- Purpose: friction face in the hinge of a drone's folding arm. One lies on each side of the arm's tongue, so that a dropped arm is slowed and a folded one stays folded.
- Measure from the axis of the hinge pin, 8 mm in diameter.
- The tongue is anodised aluminium, 21 mm wide, and turns between the two plates. Its bore is 10.6 mm wide at the mouths, and the bushes in it end 0.3 mm below the faces. The fork's slot is 24.2 mm wide.
- The slot's flat floor lies 7.8 mm above the pin. The slot runs 17.5 mm from the pin toward the craft's centre; the fork's ears end 9 mm below the pin.
- The plate must stand still while the tongue turns through 90 degrees. As the arm drops, the tongue's side toward the centre moves up.
- Springs squeeze the stack with 3.9 kN; the pair should give about 17 N m. The force enters through a steel sleeve, 12 mm outside and 8 mm inside, that slides in one ear and presses on one plate. The other plate lies against the solid ear.
- Rain and spray reach it. No grease.
- 1,600 are needed a year.

Phosphor bronze runs dry against aluminium and doesn't rust, and a flat plate needs only laser cutting and tumbling. But wet bronze corrodes the aluminium that it touches once the anodising is worn through, so tongue and fork must be checked for pitting at every service. At 1.52 mm, two plates and the 21 mm tongue leave 0.2 mm of play in the slot.

The pair must give 17 N m under 3.9 kN, so friction times mean radius has to reach 17 / (2 × 3.9) = 2.2 mm. The plate against the solid ear rubs on its whole face, near 7.3 mm from the pin. The sleeve presses the other only out to 6 mm, so that one rubs near 6 mm. Their mean of about 6.7 mm takes a coefficient of about 2.2 / 6.7 = 0.33, which has to be tested.

The lower half is rounded at 9 mm, so it ends level with the fork's ears. The top is a straight edge 7.7 mm above the pin, 0.1 mm under the slot's floor, so the plate can't turn. It reaches 10.5 mm toward the craft's centre and 9 mm the other way: the longer corner is the one pressed against the floor as the arm drops. The hole is 8.2 mm, clear of the pin.

The model, in OpenSCAD:

```openscad
// Drag plate. Its straight edge lies just under the floor of the fork's slot, which keeps it from turning.
// The pin's axis is z; y points up, and -x toward the craft's centre.

$fn = 96;

HINGE_D = 8;
EYE_R = 7.5;
FORK_R = 9;
BRAKE_T = 1.52;
BRAKE_BACK = 10.5;
HEEL = EYE_R + 0.3;  // height of the slot's floor above the pin
eps = 0.01;

module window(x0, x1, y0, y1) {
    translate([x0, y0]) square([x1 - x0, y1 - y0]);
}

linear_extrude(BRAKE_T)
    difference() {
        union() {
            circle(FORK_R);
            window(-BRAKE_BACK, FORK_R, 0, HEEL);
        }
        window(-BRAKE_BACK - eps, FORK_R + eps, HEEL - 0.1, FORK_R + eps);
        circle(HINGE_D / 2 + 0.1);
    }
```
